- Covers two red seven-segment readouts in a control box, so that the digits show and the circuit board behind them does not.
- Opening in the box's front: 115 x 21 mm, corner radius 1.5 mm, in painted sheet 1.5 mm thick. Paint narrows it by up to 0.15 mm.
- Datum: the opening's centre, on the sheet's inner face.
- The readouts' faces are 4 mm behind that face.
- Two posts, 6 mm thick, stand behind the sheet at x ±66.5, y 9.5.
- The front is wiped daily and should have no ledge that holds powder. A finger may press on it.
- 300 a year.

Red digits shine through grey-tinted acrylic while the unlit board stays dark, so the tint does the hiding.

A flat pane behind the sheet would leave a 1.5 mm ledge. This one is milled from 3 mm stock with a step. The raised middle is 1.85 mm high: 1.5 mm for the bare sheet, 0.2 mm for the tape and 0.15 mm for the paint on the sheet's two faces. A middle of 1.5 mm would match only the bare sheet and lie up to 0.35 mm below the front, and that ledge would hold powder. The middle measures 114.2 x 20.2 mm, which leaves 0.4 mm a side before paint and over 0.3 mm after it.

The rim behind is 123 x 29 mm and 1.15 mm thick. It laps the sheet by 4 mm all round, which is the land for double-sided tape. Because the rim is larger than the opening, a finger can push the window only against the tape, into the box; it cannot fall out forwards.

The rim ends 2 mm short of the posts, and 2.5 mm remain between it and the readouts, tape and paint included.

The part in CadQuery (millimetres):

```python
"""Window."""

import cadquery as cq

SHEET = 1.5
WINDOW_L = 115
WINDOW_H = 21
WINDOW_R = 1.5
WINDOW_T, WINDOW_RIM, WINDOW_PLAY = 3, 4, 0.4
TAPE, COATS = 0.2, 0.15  # tape on the rim, paint on the sheet's two faces
RIM_Z = -TAPE - COATS  # the rim's front face, set back so that the middle ends flush

window = (
    cq.Workplane("XY", origin=(0, 0, RIM_Z))
    .rect(WINDOW_L - 2 * WINDOW_PLAY, WINDOW_H - 2 * WINDOW_PLAY)
    .extrude(SHEET - RIM_Z)
    .edges("|Z")
    .fillet(WINDOW_R)
)

# rim, taped behind the cover
rim = (
    cq.Workplane("XY", origin=(0, 0, RIM_Z))
    .rect(WINDOW_L + 2 * WINDOW_RIM, WINDOW_H + 2 * WINDOW_RIM)
    .extrude(SHEET - WINDOW_T - RIM_Z)
    .edges("|Z")
    .fillet(WINDOW_RIM)
)

result = window.union(rim)
```
